On a building-block robot, two eye cubes slide in one groove across the deck, with a small nose block between them. A piece is wanted that fills the gap behind the nose block and stops the cubes from sliding inward.
- Datum: on the deck, at the middle of the nose block's rear face; x sideways, y back, z up, in mm.
- The cubes' inner faces stand at x ±15. Their rear faces are at y 5, their tops at z 15.
- The nose block has a groove along x in its rear face at z 7.5: 4.1 round, cut off flat at 3.15 deep, behind a 3 mm slot. The new piece hangs on this by friction, and a child must be able to remove it.
- Handling is the only load.
- One per robot, 15,000 a year.

The gap sets the outside: 29.9 mm wide, 15 mm high and 5 mm thick, flush with the cubes. It slides in before the cubes. With 0.05 mm at each end they then fit freely, yet a cube can hardly move inward.

A single peg on the front face, at z 7.5, fits the nose block's groove. Its head is 4.14 mm in a 4.1 mm groove, so it grips lightly. I use PA6 because that fit is slid together again and again, and PA6 wears slowly.

A solid 5 mm plate would sink and cool slowly. Three pockets, each 8.3 x 2.2 mm, rise 13.5 mm from below. They leave walls of about 1.4 mm, ribs of 1.2 mm between them, and a 1.5 mm top. The pockets open onto the deck, where nobody sees them. The mould parts at the peg's middle height, so the peg's undercut neck needs no slide.

CAD program (CadQuery, mm):

```python
"""Cross plate. Its origin lies on the deck at the middle of the plate's thickness, 2.5 mm behind the nose block's rear face."""

import math
import cadquery as cq

DRAFT = 0.5
GRID = 15
HALF = GRID / 2
GROOVE_D = 4.1  # the round of the nose block's groove
GROOVE_CENTRE = 2.35
PEG_D = GROOVE_D + 0.04
PEG_NECK = 2.9
PEG_H = 3
BLOCK_R = 0.4
RIB = 1.2
PLATE_T = 5
CORE_WALL = 1.5
CROSS_CORE_PITCH = 9.5


def peg():
    """The system's square peg, standing on z = 0."""
    r = PEG_D / 2
    neck = PEG_NECK / 2
    neck_top = GROOVE_CENTRE - math.sqrt(r**2 - neck**2)
    top = math.sqrt(r**2 - (PEG_H - GROOVE_CENTRE) ** 2)
    flank = (
        cq.Workplane("XZ")
        .moveTo(-neck, 0)
        .lineTo(neck, 0)
        .lineTo(neck, neck_top)
        .threePointArc((r, GROOVE_CENTRE), (top, PEG_H))
        .lineTo(-top, PEG_H)
        .threePointArc((-r, GROOVE_CENTRE), (-neck, neck_top))
        .close()
        .extrude(PEG_D, both=True)
    )
    return flank.intersect(flank.rotate((0, 0, 0), (0, 0, 1), 90))


def make_cross_plate():
    plate = (
        cq.Workplane("XY")
        .box(2 * GRID - 0.1, PLATE_T, GRID, centered=(True, True, False))
        .edges("|Z")
        .fillet(BLOCK_R)
    )
    cores = (
        cq.Workplane("XY")
        .rarray(CROSS_CORE_PITCH, 1, 3, 1)
        .rect(CROSS_CORE_PITCH - RIB, 2.2)
        .extrude(GRID - CORE_WALL, taper=DRAFT)
    )
    nose_peg = peg().rotate((0, 0, 0), (1, 0, 0), 90).translate((0, -PLATE_T / 2, HALF))
    return plate.cut(cores).union(nose_peg)


result = make_cross_plate()
```
